The job is the iron core that holds the stator winding of a 250 kVA alternator: four poles, three phases, 60 Hz.

Datum is the shaft's axis. The rotor is 366 in diameter over its poles, with iron 340 long, and the air gap should be 1.5 to 2.5. The frame's bore is 634. Cooling air must pass between core and frame through a space at least 30 deep, bridged by six bars that will be welded to the core's back.

The core carries 52 mWb a pole. The winding has 576 conductors in all, each with 75 A, laid in by hand from the bore and varnished in place. Full torque is 1140 N m. Cooling air is at up to 40 °C. One per set, 150 sets a year.

Alternating flux calls for thin insulated sheets: 0.5 mm M400-50A, stacked 340 long like the rotor. That is about 650 sheets a core and nearly 100,000 a year, which pays for a stamping die. The stack is pressed and welded along its back.

The bore of 370 gives a 2 mm gap. There are 48 slots, four for each pole and phase, with 12 conductors in each. A slot of 13 × 39 carries 900 A, so at 40% copper that is 4.4 A/mm². Its mouth is only 3.5 wide: wires go in one by one, and the gap stays nearly smooth.

At 560 outside, 52 mm of iron lies behind the slots and carries 26 mWb at 1.5 T. The teeth reach 1.8 T at their narrowest. The air space is 37 deep.

CAD program (CadQuery, mm):

```python
"""Stator core."""

import cadquery as cq

STACK_X = (955, 1295)
STATOR_D = 560
STATOR_BORE = 370
SLOTS = 48
SLOT_W = 13
SLOT_R = (189, 228)

STACK_L = STACK_X[1] - STACK_X[0]


def slots(radii, width, count):
    """Radial slots through the whole stack, between two radii."""
    return (
        cq.Workplane("YZ", origin=(STACK_X[0], 0, 0))
        .polarArray((radii[0] + radii[1]) / 2, 0, 360, count)
        .rect(radii[1] - radii[0], width)
        .extrude(STACK_L)
    )


result = (
    cq.Workplane("YZ", origin=(STACK_X[0], 0, 0))
    .circle(STATOR_D / 2)
    .circle(STATOR_BORE / 2)
    .extrude(STACK_L)
    .cut(slots(SLOT_R, SLOT_W, SLOTS))
    .cut(slots((STATOR_BORE / 2 - 2, SLOT_R[0] + 1), 3.5, SLOTS))
)
```
